Inside this bracket a servo lifts a walking robot's leg, from 35 degrees below level to 50 above. Datum: the lift axis in the leg's middle plane; x outward, y left, z up.

The servo's output points right. Its 4.8 mm spline ends at y = -18.8; its horn seats on you at y = -19, with a 7.2 mm hub and a 1.7 x 6 mm screw at x = -7.5. On the left a fixed sleeve, 4.76 mm across, runs from y = 15.2 to 19.96. The servo goes in sideways, from +x, 1.25 mm left of its place and before horn and sleeve are fitted, and sweeps 16 mm behind the axis.

Behind you is the hip bracket: a flat 11 mm wide at x = -20.5, which ends at z = 12 and slopes back at 45 degrees above, with 2.84 mm screws at z = 5.5 and -2.5. An upper link with a 3.3 mm slot pivots on a 4.76 mm sleeve at (-2, 0, 20.5) and pulls with 6 N, in directions from 32 degrees below level to 46 above. With the servo down, its lead needs y = 6 to 11 free below the axis. Stall torque 0.18 N m; 180 a year.

One piece has to hold the servo at both ends, carry the upper link and stay square to the hip bracket. It is a PLA filament print on its web, with cheeks and link arm upward. The pivot holes are finished in one jig, so the two axes stay parallel.

The hip bracket's flat lies in a housing 1 mm deep and 11.2 mm wide, which keeps the parts from twisting on their two screws. The web is 4 mm thick around it and 3 mm inside. Only the housing needs support.

The right cheek takes the horn's hub in a 7.23 mm hole, and a groove lets the spline slide in. The left cheek has a 5 mm bore for the sleeve. A tapering tower rises from the web to an arm 2.9 mm thick, which leaves 0.4 mm of play in the link's slot. Where it slopes up from the web the arm is 3.9 mm deep and sees most with the leg down, when the link pulls 32 degrees below level: 6 N x 13.8 mm / 7.3 mm³ = 11.3 MPa, under half of the 25 MPa or so that printed PLA bears across its layers. A 6.2 mm notch clears the lead.

CAD program (CadQuery, mm):

```python
"""Lift yoke. Origin on the lift axis, x outward, z up."""

import cadquery as cq

COXA = 41.5  # hip axis to lift axis
PIVOT_RISE = 20.5  # upper pivots above the lower ones
PIVOT_BACK = 2  # upper inner pivot inboard of the lift axis
COLLAR_D = 11.6
HORN_HUB = 7.2
HORN_SEAT = 14
HORN_SCREW_AT = 7.5  # far enough out for its boss to clear the gear cover
SCREW_HOLE = 3.2
SLEEVE_SEAT = 5  # reamed: 0.24 of play, and 0.07 on the largest sleeve swollen by 1.5 % in damp air
ARM_PILOT = 1.35
EDGE_BREAK = 0.3
SEAT_PLAY = 0.3  # round the servo's gear cover
PUSH_FIT = 0.1  # each side, where a print is placed by what it is pushed over
ARM_W, ARM_T, AXLE_ARM_T, WEB_T = 11, 2.5, 3, 3
HUB_R, HUB_HOLE = 7, HORN_HUB + 0.03  # reamed: the horn's hub and the arm screw carry the torque as a couple, without play
RIB_W, RIB_H = 4.5, 2.2  # under the horn arm; takes the whole arm screw
SPLINE_WAY_W, SPLINE_WAY_H = 5.4, 1.3  # groove in the horn arm through which the spline slides in
HORN_ARM_IN = HORN_SEAT - ARM_T
AXLE_ARM_IN = -21.7
AXLE_ARM_OUT = AXLE_ARM_IN - AXLE_ARM_T
CORNER, GUSSET, ARM_BLEND = 3.5, 2, 4
HIP_REACH = 21  # hip axis to the face where the yokes meet
LIFT_REACH = COXA - HIP_REACH
BOLT_PITCH = 8
HOUSING_H = 1  # the hip yoke's web lies so deep in the lift yoke's back, which keeps their axes square
SERVO_SIDE = 5  # lift servo's ears right of the leg's middle
SERVO_ABOVE = 1.5  # hip servo's ears above the lift axis
TOWER_FOOT, TOWER_TOP, TOWER_H = 13, 3, 14  # half widths and height
RELIEF_W, RELIEF_FRONT, RELIEF_BACK = 6.2, 2, 0.5  # notch in the lift yoke's web for the lead when the leg is down: width, and roof above the lift axis
LUG_T = 2.9
LUG_R = 4
LIFT_SERVO = cq.Location(cq.Plane(origin=(0, -SERVO_SIDE, 0), xDir=(-1, 0, 0), normal=(0, -1, 0)))
BOLTS_Z = [SERVO_ABOVE + side * BOLT_PITCH / 2 for side in (1, -1)]


def mirrored(points):
    """A whole outline from its upper half."""
    return [*points, *[(x, -y) for x, y in reversed(points) if y]]


def u_bracket(reach, extra=0):
    """The U round the servo, in the servo's frame (its z points right, its x inward): horn arm, web at +x (thicker toward +x by extra), and axle arm."""
    inner, back, corner = reach - WEB_T, reach + extra, CORNER + extra
    bracket = (
        cq.Workplane("XZ", origin=(0, ARM_W / 2, 0))
        .polyline([
            (0, AXLE_ARM_OUT), (back - corner, AXLE_ARM_OUT), (back, AXLE_ARM_OUT + corner), (back, HORN_SEAT - corner), (back - corner, HORN_SEAT), (0, HORN_SEAT),
            (0, HORN_ARM_IN), (inner - GUSSET, HORN_ARM_IN), (inner, HORN_ARM_IN - GUSSET), (inner, AXLE_ARM_IN + GUSSET), (inner - GUSSET, AXLE_ARM_IN), (0, AXLE_ARM_IN),
        ])
        .close()
        .extrude(ARM_W)
    )
    hub = (
        cq.Workplane("XY", origin=(0, 0, HORN_ARM_IN))
        .circle(HUB_R)
        .extrude(ARM_T)
        .union(
            cq.Workplane("XY", origin=(0, 0, HORN_ARM_IN))
            .box(inner - GUSSET, ARM_W, ARM_T, centered=(False, True, False))
        )
        .edges("|Z")
        .edges("<X")
        .fillet(6)
    )
    axle_end = cq.Workplane("XY", origin=(0, 0, AXLE_ARM_OUT)).circle(ARM_W / 2).extrude(AXLE_ARM_T)
    rib = (
        cq.Workplane("XY", origin=(0, 0, HORN_ARM_IN - RIB_H))
        .box(inner, RIB_W, RIB_H, centered=(False, True, False))
        .cut(
            cq.Workplane("XY", origin=(0, 0, HORN_ARM_IN - RIB_H))
            .circle(COLLAR_D / 2 + SEAT_PLAY)
            .extrude(RIB_H)
        )
    )
    spline_way = (
        cq.Workplane("XY", origin=(-HUB_R, 0, HORN_ARM_IN))
        .box(HUB_R, SPLINE_WAY_W, SPLINE_WAY_H, centered=(False, True, False))
    )
    return (
        bracket.union(hub)
        .union(axle_end)
        .union(rib)
        .cut(spline_way)
        .copyWorkplane(cq.Workplane("XY", origin=(0, 0, HORN_SEAT)))
        .cskHole(HUB_HOLE, HUB_HOLE + 2 * EDGE_BREAK, 90, ARM_T)
        .copyWorkplane(cq.Workplane("XY", origin=(HORN_SCREW_AT, 0, HORN_SEAT)))
        .hole(ARM_PILOT, ARM_T + RIB_H)
        .copyWorkplane(cq.Workplane(cq.Plane(origin=(0, 0, AXLE_ARM_OUT), xDir=(1, 0, 0), normal=(0, 0, -1))))
        .cskHole(SLEEVE_SEAT, SLEEVE_SEAT + 2 * EDGE_BREAK, 90, AXLE_ARM_T)
    )


back, front = -LIFT_REACH, WEB_T - LIFT_REACH
top, under = PIVOT_RISE + 0.8, PIVOT_RISE - 3.2
housing, housing_top = ARM_W / 2 + PUSH_FIT, SERVO_ABOVE + HORN_SEAT - CORNER + PUSH_FIT

yoke = cq.Workplane(obj=u_bracket(LIFT_REACH, HOUSING_H).val().moved(LIFT_SERVO))

tower = (
    cq.Workplane("YZ", origin=(front, 0, 0))
    .polyline([(TOWER_FOOT, ARM_W / 2), (TOWER_TOP, TOWER_H), (-TOWER_TOP, TOWER_H), (-TOWER_FOOT, ARM_W / 2)])
    .close()
    .extrude(-WEB_T - HOUSING_H)
)

# carries the upper link
arm = (
    cq.Workplane("XZ", origin=(0, LUG_T / 2, 0))
    .polyline([(back, TOWER_H - 2.5), (front, TOWER_H - 2.5), (front + 6.5, under), (-PIVOT_BACK, under), (-PIVOT_BACK, top), (back + 8, top), (back, TOWER_H)])
    .close()
    .extrude(LUG_T)
    .edges("|Y")
    .edges(cq.selectors.BoxSelector((front + 1, -LUG_T, 0), (-PIVOT_BACK - 1, LUG_T, top + 1)))
    .fillet(ARM_BLEND)
)
gusset = (
    cq.Workplane("XZ", origin=(0, LUG_T / 2, 0))
    .polyline([(-PIVOT_BACK - 5.5, top), (-PIVOT_BACK, top), (-PIVOT_BACK - 2, PIVOT_RISE + 3)])
    .close()
    .extrude(LUG_T)
)
lug = cq.Workplane("XZ", origin=(-PIVOT_BACK, LUG_T / 2, PIVOT_RISE)).circle(LUG_R).extrude(LUG_T)

yoke = (
    yoke.union(tower)
    .union(arm.union(lug).union(gusset))
    .copyWorkplane(cq.Workplane("ZX", origin=(-PIVOT_BACK, LUG_T / 2, PIVOT_RISE)))
    .cskHole(SLEEVE_SEAT, SLEEVE_SEAT + 2 * EDGE_BREAK, 90, LUG_T)
)

# housing for the hip yoke's web and the slope above it
yoke = yoke.cut(
    cq.Workplane("XZ", origin=(0, housing, 0))
    .polyline([(back, -ARM_W / 2), (back, housing_top), (back - HOUSING_H, housing_top + HOUSING_H), (back - HOUSING_H, -ARM_W / 2)])
    .close()
    .extrude(2 * housing)
)

# its lead-in
yoke = yoke.cut(
    cq.Workplane("XY", origin=(0, 0, -ARM_W / 2))
    .polyline(mirrored([(back - HOUSING_H, housing + EDGE_BREAK), (back - HOUSING_H + EDGE_BREAK, housing)]))
    .close()
    .extrude(ARM_W / 2 + housing_top)
)

# relief for the lead, beside the housing
yoke = yoke.cut(
    cq.Workplane("XZ", origin=(0, housing, 0))
    .polyline([(front, RELIEF_FRONT), (back - HOUSING_H, RELIEF_BACK), (back - HOUSING_H, -ARM_W / 2), (front, -ARM_W / 2)])
    .close()
    .extrude(-RELIEF_W)
)

yoke = yoke.cut(
    cq.Workplane("YZ", origin=(back, 0, 0))
    .pushPoints([(0, z) for z in BOLTS_Z])
    .circle(SCREW_HOLE / 2)
    .extrude(WEB_T)
)

result = yoke
```
